- Front of an energy meter's calibrated section: IP51, class II, 380 V parts behind. Opening it must break seals and release a switch.
- Datum: x from centre line, y from foot, z from wall.
- Base rim at z 50: 170 mm wide from y 57.5 to 220, 163 mm down to y 38.5. Sponge, 2 x 2.5 mm, flush in a groove 1.1 mm inside the edge, 16.1 mm clear of the top corners; squeeze 25 to 40%.
- M4 inserts at (±79, 212.5), for screws sealed by 0.6 mm wire at z 66.1, and at (±73, 31.5), under the terminal cover.
- Window opening 120 x 82.5 mm, centre (-5.5, 166.75).
- Door 140 x 56 x 6 mm: 4 mm pivots with 3.8 mm flats, axis x -78.5, z 69; tab at y 89.5, with a two-legged seal. It takes 100 N.
- Buttons at (55, 85), (55, 94.5), (55, 104) and (-48, 92).
- A 14.5 x 25 mm cell, changed behind the door. Its socket is at (-10, 92), on a board with its face at z 57.5 that is cut away for the cell from x -34.5 to 4.5, below y 85.5. Its circuit is joined to the mains neutral.
- Switch at (-25, 108), top at z 62.5, held 1 mm down.
- 50,000 yearly.

One moulding carries the window, door, buttons, cell and seals, so the errors in their positions don't add up through joints. Polycarbonate V0 insulates and resists flame; walls are 2.5 mm.

- **Rim:** a 0.8 mm tongue presses the 2.5 mm sponge to 1.7 mm, or 32%.
- **Upper screws:** 11.8 mm towers have 3.7 mm holes, which keep the M4 screws captive. A slanted 1.6 mm hole, drilled after moulding, takes each seal wire.
- **Lower screws:** two 3 mm ears lie under the terminal cover, which hides them.
- **Door:** its seat at z 69 lets the 6 mm door end flush with the front at z 75. The hinge sockets have 3.7 mm throats: the pivots' flats click through, their full 4 mm doesn't.
- **Staple:** 3 mm thick, with two windows for the door seal's legs.
- **Cell:** it lies in a bay closed off from the electronics, except for an opening round its socket. Left bare, this 7 x 5.5 mm opening would miss IP51, as the bay's lid has no seal, so a self-adhesive frame of foam, 2 mm wide and 2 mm thick, is stuck round it on the bay's back. A recess there, 0.7 mm deep, adds to the 0.7 mm gap to the board, and the frame is squeezed to 1.4 mm, or by 30%. If the gap comes out 0.3 mm wider, 15% is left; a 1 mm frame without the recess would have none. The board's designer is asked to keep the face under the frame, 11 x 9.5 mm, free of other parts and open holes. The cell's circuit can be live through the neutral, so a label beside the lid warns: "DANGER: LIVE CELL. Disconnect the phases, then the neutral, before opening the lid. Never open a current transformer's circuit." It names the neutral because a mains switch can leave that connected, and the current transformers because outside ones can feed this 1.5(6) A meter, and one whose circuit is opened under load gives a dangerous voltage. The label is stuck in a field of 36 x 30 mm, 0.3 mm deep, on the cover, where it stays in view when the lid is off.
- **Switch:** a 2.5 mm post ends at z 61.5 and holds it 1 mm down.

CAD program (build123d, mm):

```python
"""Cover."""

from build123d import *

ADD, CUT = Mode.ADD, Mode.SUBTRACT
SIDES = (-1, 1)
HALF, HEIGHT, FRONT = 85, 220, 75
WALL = 2.5
DRAFT = 1
RIB_DRAFT = 0.5
RIM = 50
SEAM = 38.5
SHOULDER = 57.5
WAIST = 81.5
NOTCH, SCALLOP, TOWER_D = 15, 20.5, 12  # corner pockets: radius at the rim and at the front; screw tower
SIDE_R = 7
TOP_R = 4
PIP_AT, PIP_D = (-84.7, 99.5), 3.7
CORNERS = [(s * HALF, HEIGHT) for s in SIDES]
TONGUE = (1.3, WALL)
TONGUE_H = 0.8
PILOT = 2.4
CASE_SCREWS = [(s * 79, 212.5) for s in SIDES]
HOOD_SCREWS = [(s * 73, 16.5) for s in SIDES]
EAR_SCREWS = [(x, 31.5) for x, _ in HOOD_SCREWS]
CASE_SEAT = 64
EAR_T = 3
EAR_HALF = 5.5
CROSS_Z = 1.6
CAPTIVE_HOLE = 3.7
WASHER = (4.3, 8, 0.5)  # ISO 7092
WIRE_Z = CASE_SEAT + WASHER[2] + CROSS_Z
WIRE_HOLE = 1.6
WINDOW = (-65.5, 54.5, 125.5, 208)
PORT_AT = (16, 139)
PORT_RELIEF_D = 35
RIB_PANEL, RIB_PITCH, RELIEF = (58, 72, 126, 208), 3, 0.7
BAND, PLATFORM = (61, 118), (-69, 68.5)  # the door's recess in y, its seat in x
SEAT, TROUGH, HINGE_FLOOR = 69, 63, 59  # heights of that seat and of the troughs for catch and hinge
DOOR, DOOR_T = (PLATFORM[0], 71, BAND[0] + 0.5, BAND[1] - 0.5), 2
HINGE_X = -78.5
BARREL_R = 4.5
LUG_T = 3
PIVOT_D, PIVOT_L, PIVOT_FLOAT = 4, 2.6, 0.35  # the door floats sideways, so that its tab finds the staple
CATCH_Y = sum(BAND) / 2
TAB_HALF = 4.7
STAPLE, STAPLE_RIB, PLINTH_HALF = (77.2, 80.2), 2.8, 3.5  # on the cover: the staple in x, the rib behind it, their foot
DETENT_Z, DETENT = TROUGH + 1.3, 0.25
PLUG_LEG = (2, 3.1, 2.4)
OVAL_AT = (55, 94.5)
OVAL_L = 31
KEY_W = 12
KEY_H = 8
KEY_PITCH = 9.5
KEYS = [(OVAL_AT[0], OVAL_AT[1] + k * KEY_PITCH) for k in (1, 0, -1)] + [(-48, 92)]  # the last sets up the meter
KEY_EARS = (15, 4.6)
KEY_FLANGE = 1.5
KEY_SHOULDER = 1
STEM_L = 2
KEY_RIBS, KEY_FIT = (13.4, 1.3), 0.2  # guide ribs, and a cap's whole play
KEY_PLAY = 0.5
SWITCH_H = 5
KEY_Z = SEAT - WALL - KEY_FLANGE
KEY_WELL = (19.6, 36, 5)
SETUP_WELL = (19.6, 13, 2)
TAMPER_AT, TAMPER_PUSH = (-25, 108), 1  # cover switch
CELL_L = 25
MAIN_TOP = KEY_Z - STEM_L - KEY_PLAY - SWITCH_H
CELL_WELL, CELL_FLOOR, SHELF = (-31, 1, 67, 82), 53.4, MAIN_TOP + 0.7 + WALL
CELL_BAY = (*CELL_WELL[:3], 97)
READING_CELL, CELL_SOCKET = (CELL_WELL[0] + 0.3 + CELL_L / 2, sum(CELL_WELL[2:]) / 2), (-10, 92)
LID_Z = SEAT - 0.4
LID_LAP = 1
LID_SCREW = (-22, 87)


def span(x0, x1, y0, y1, r=0, grow=0, mode=ADD):
    """A rectangle by its edges."""
    size = (abs(x1 - x0) + 2 * grow, abs(y1 - y0) + 2 * grow)
    with Locations(((x0 + x1) / 2, (y0 + y1) / 2)):
        return RectangleRounded(*size, r, mode=mode) if r else Rectangle(*size, mode=mode)


def rise(z0, z1, taper=DRAFT, mode=ADD, sketch=None):
    """Extrudes the sketch from z0 to z1, narrowing by the draft."""
    body = extrude(sketch, amount=abs(z1 - z0), taper=taper, mode=Mode.PRIVATE)
    add(Pos(0, 0, z0) * (body if z1 > z0 else body.mirror(Plane.XY)), mode=mode)


def pad(x0, x1, y0, y1, z0, z1, r=0, taper=DRAFT, mode=ADD):
    """A drafted pad or pocket."""
    with BuildSketch() as plan:
        span(x0, x1, y0, y1, r)
    rise(z0, z1, taper, mode, plan.sketch)


def posts(places, d, z0, z1, taper=RIB_DRAFT, mode=ADD):
    """Drafted round bosses or holes."""
    with BuildSketch() as plan, Locations(*places):
        Circle(d / 2)
    rise(z0, z1, taper, mode, plan.sketch)


def rod(start, way, d, length, mode=ADD):
    """A pin or hole across the piece."""
    add(Solid.make_cylinder(d / 2, length, Plane(start, z_dir=way)), mode=mode)


def case_outline(inset):
    with BuildSketch() as plan:
        span(-HALF, HALF, SHOULDER, HEIGHT, grow=-inset)
        span(-WAIST, WAIST, SEAM, HEIGHT, grow=-inset)
        with Locations(*CORNERS):
            Circle(NOTCH + inset, mode=CUT)
    return plan.sketch


def rim_band(outer, inner):
    return case_outline(outer) - case_outline(inner)


def window_outline(grow):
    with BuildSketch() as plan:
        span(*WINDOW, grow=grow)
        fillet(plan.vertices().group_by(Axis.Y)[0], 8 + grow)
        fillet(plan.vertices().group_by(Axis.Y)[-1], 3 + max(grow, 2.5 * grow))
    return plan.sketch


def cover_form(t):
    """The cover's outside (t = 0), or the room in it (t = WALL)."""
    with BuildPart() as pocket:  # the right corner's scallop, less the web to its screw tower
        with Locations((*CORNERS[1], RIM)):
            Cone(NOTCH + t, SCALLOP + t, FRONT - RIM, align=(Align.CENTER, Align.CENTER, Align.MIN))
        with BuildSketch():
            with Locations(Location(CASE_SCREWS[1], 225)):
                span(3.3 * t, SCALLOP, -TOWER_D / 2 + t + 0.2, TOWER_D / 2 - t - 0.2)
        rise(RIM, FRONT, mode=CUT)
    with BuildPart() as barrel:
        end = 0.7 + LUG_T + 1.6 * t
        pad(HINGE_X - BARREL_R + t, HINGE_X + BARREL_R - t, BAND[0] + end, BAND[1] - end, HINGE_FLOOR - t, SEAT + BARREL_R - t)
        fillet(barrel.edges().group_by(Axis.Z)[-1].filter_by(Axis.Y), BARREL_R - t - 0.3)
    with BuildPart() as strip:
        pad(-WAIST + t, WAIST - t, SEAM + t, BAND[0] + 0.3 - t, RIM, FRONT - t)
        top = strip.edges().group_by(Axis.Z)[-1]
        fillet(*((top, WALL / 2) if t else (top.filter_by(Axis.Y), 3)))
    with BuildPart() as form:
        pad(-HALF + t, HALF - t, SHOULDER + t, HEIGHT - t, RIM, FRONT - t)
        fillet(form.edges().group_by(Axis.Z)[-1].filter_by(Axis.Y), SIDE_R - t)
        fillet(form.edges().group_by(Axis.Z)[-1].sort_by(Axis.Y)[-1], TOP_R - t)
        add([pocket.part, pocket.part.mirror(Plane.YZ)], mode=CUT)
        pad(-WAIST + t, WAIST - t, SEAM + t, BAND[0] + t, RIM, SEAT - t)
        for x0, x1, floor in ((-HALF - 5, HALF + 5, SEAT), (-HALF - 5, PLATFORM[0] + t, HINGE_FLOOR), (PLATFORM[1] - t, HALF + 5, TROUGH)):
            pad(x0, x1, SEAM, BAND[1] + t, FRONT, floor - t, mode=CUT)
        if t:
            fillet(form.edges().filter_by(Axis.X).group_by(Axis.Z)[-1].sort_by(Axis.Y)[0], WALL / 2)
        add([barrel.part, strip.part])
    return form.part


def pivot_sockets():
    """Keyholes in the barrel's ends, open to the left: the door's pivots click past their throats."""
    with BuildPart() as sockets:
        for s in SIDES:
            with BuildSketch(Plane.XZ.offset(-CATCH_Y - s * (DOOR[3] - CATCH_Y - LUG_T))), Locations((HINGE_X, SEAT)):
                SlotOverall(PIVOT_D + 2 * PIVOT_FLOAT, PIVOT_D + 0.2)
                Rectangle(BARREL_R + 1, PIVOT_D - 0.3, align=(Align.MAX, Align.CENTER))
            extrude(amount=s * (PIVOT_L + 0.2))
    return sockets.part


def battery_bay(t, mode=ADD):
    """Its room (t = 0), or its outside (t = WALL)."""
    for (x0, x1, y0, y1), floor in ((CELL_WELL, CELL_FLOOR), (CELL_BAY, SHELF)):
        pad(x0 - t, x1 + t, y0 - t, y1 + t, SEAT, floor - t, r=0.5 + t, taper=RIB_DRAFT, mode=mode)


def staple_ways():
    """From the right: windows for the door seal's legs, and grooves for the beads in the door's tab."""
    with BuildPart() as ways:
        for s in SIDES:
            y, half = CATCH_Y, PLUG_LEG[2] / 2 + 0.15
            pad(STAPLE[0], HALF + 3, y + s * STAPLE_RIB / 2, y + s * (PLUG_LEG[1] + 0.05), SEAT - half, SEAT + half, taper=0)
            pad(PLATFORM[1] + 0.5, HALF + 3, y + s * (PLINTH_HALF - DETENT), y + s * (TAB_HALF + 1), DETENT_Z - 0.55, DETENT_Z + 0.55, taper=0)
    return ways.part


drilled = True

with BuildPart() as cover:
    add(cover_form(0))
    # Corner flanges, screw towers and the ears under the terminal cover
    with BuildSketch() as flange:
        span(-HALF, HALF, HEIGHT - SCALLOP, HEIGHT)
        fillet(flange.vertices().group_by(Axis.Y)[-1], SIDE_R)
    rise(RIM, RIM + WALL)
    posts(CASE_SCREWS, TOWER_D - 0.2, RIM, FRONT)
    for x, y in EAR_SCREWS:
        pad(x - EAR_HALF, x + EAR_HALF, y - EAR_HALF, SEAM + WALL, RIM, RIM + EAR_T, r=2)
    # Staple for the door's seal, with its rib and foot; the pip on the left rim
    top = FRONT - DOOR_T - 0.3
    pad(*STAPLE, CATCH_Y - TAB_HALF, CATCH_Y + TAB_HALF, TROUGH, top, r=0.8)
    for half, z in ((STAPLE_RIB / 2, top), (PLINTH_HALF, DETENT_Z + 1.5)):
        pad(PLATFORM[1] - 1.2, STAPLE[0] + 1, CATCH_Y - half, CATCH_Y + half, TROUGH, z)
    with BuildPart() as pip:
        posts([PIP_AT], PIP_D, RIM, RIM + PIP_D)
        fillet(pip.edges().sort_by(Axis.Z)[-1], PIP_D / 2 - 0.15)
    add(cover_form(WALL), mode=CUT)
    rise(RIM, RIM - TONGUE_H, 0, sketch=rim_band(*TONGUE))
    pad(PLATFORM[1] - 4, STAPLE[1] - 2, CATCH_Y - 1.6, CATCH_Y + 1.6, TROUGH - WALL, TROUGH + 0.5, mode=CUT)
    add(staple_ways(), mode=CUT)
    add(pivot_sockets(), mode=CUT)
    # Battery bay: stop for the cell, boss and rebate for the lid, opening round the board's socket
    battery_bay(WALL)
    battery_bay(0, CUT)
    x, y = READING_CELL
    pad(x + CELL_L / 2 + 0.4, x + CELL_L / 2 + 1.9, CELL_WELL[2], CELL_WELL[3], CELL_FLOOR, CELL_FLOOR + 3)
    posts([LID_SCREW], 6.6, SHELF, LID_Z)
    posts([LID_SCREW], PILOT, LID_Z, SHELF - 1.1, mode=CUT)
    with BuildSketch():
        span(*CELL_BAY, r=1.5, grow=LID_LAP + 0.15)
    rise(SEAT, LID_Z, 0, CUT)
    x, y = CELL_SOCKET
    pad(x - 3.5, x + 3.5, y - 3.3, y + 2.2, SHELF, SHELF - WALL, taper=0, mode=CUT)
    pad(x - 5.5, x + 5.5, y - 5.3, y + 4.2, MAIN_TOP, MAIN_TOP + 1.4, taper=0, mode=CUT)  # recess for a 2 mm foam frame, squeezed against the board
    pad(6, 42, 67, 97, SEAT, SEAT - 0.3, mode=CUT)  # field for the label that warns of the live cell
    # Screw seats and the seal wires' holes
    posts(CASE_SCREWS, 8.4, FRONT, CASE_SEAT, mode=CUT)
    posts(CASE_SCREWS, 5.2, RIM, CASE_SEAT - WALL, mode=CUT)
    posts(CASE_SCREWS, CAPTIVE_HOLE, RIM, FRONT, 0, CUT)
    posts(EAR_SCREWS, 4.5, RIM, FRONT, 0, CUT)
    for s, (x, y) in zip(SIDES, CASE_SCREWS if drilled else []):
        rod((x - 4.3 * s, y + 4.3, WIRE_Z), (s, -1, 0), WIRE_HOLE, TOWER_D + 0.2, CUT)
    # Window opening, relief round the infrared port, ribbed panel
    rise(FRONT, FRONT - WALL, 0, CUT, window_outline(0))
    posts([PORT_AT], PORT_RELIEF_D, FRONT, FRONT - RELIEF, 20, CUT)
    with BuildSketch() as panel:
        span(*RIB_PANEL)
        fillet(panel.vertices().group_by(Axis.X)[-1], 5)
    rise(FRONT, FRONT - RELIEF, 20, CUT)
    with BuildSketch(), Locations((sum(RIB_PANEL[:2]) / 2 - 0.5, sum(RIB_PANEL[2:]) / 2)), GridLocations(RIB_PITCH, 0, 4, 1):
        SlotOverall(78, 2, rotation=90)
    rise(FRONT - RELIEF, FRONT, 20)
    # Buttons' openings and wells; the post that holds the cover switch down
    with BuildSketch() as openings:
        with Locations(OVAL_AT):
            SlotOverall(OVAL_L + KEY_FIT, KEY_W + KEY_FIT, rotation=90)
        with Locations(KEYS[3]):
            Rectangle(KEY_W + KEY_FIT, KEY_H + KEY_FIT)
        with Locations(*KEYS):
            Rectangle(KEY_RIBS[0] + KEY_FIT, KEY_RIBS[1] + KEY_FIT)
    rise(SEAT, SEAT - WALL, 0, CUT)
    with BuildSketch():
        for place, well in ((OVAL_AT, KEY_WELL), (KEYS[3], SETUP_WELL)):
            with Locations(place):
                RectangleRounded(*well)
        add(openings.sketch, mode=CUT)
        with Locations(*KEYS):
            Rectangle(KEY_EARS[0] + 0.4, KEY_EARS[1] + 0.4, mode=CUT)
        with Locations(KEYS[3]):  # room for the stub of the cap's gate
            Rectangle(3.5, KEY_H + 1.8, mode=CUT)
    rise(SEAT - WALL, KEY_Z - KEY_SHOULDER)
    posts([TAMPER_AT], 2.5, SEAT - WALL, MAIN_TOP + SWITCH_H - TAMPER_PUSH)

result = cover.part
```
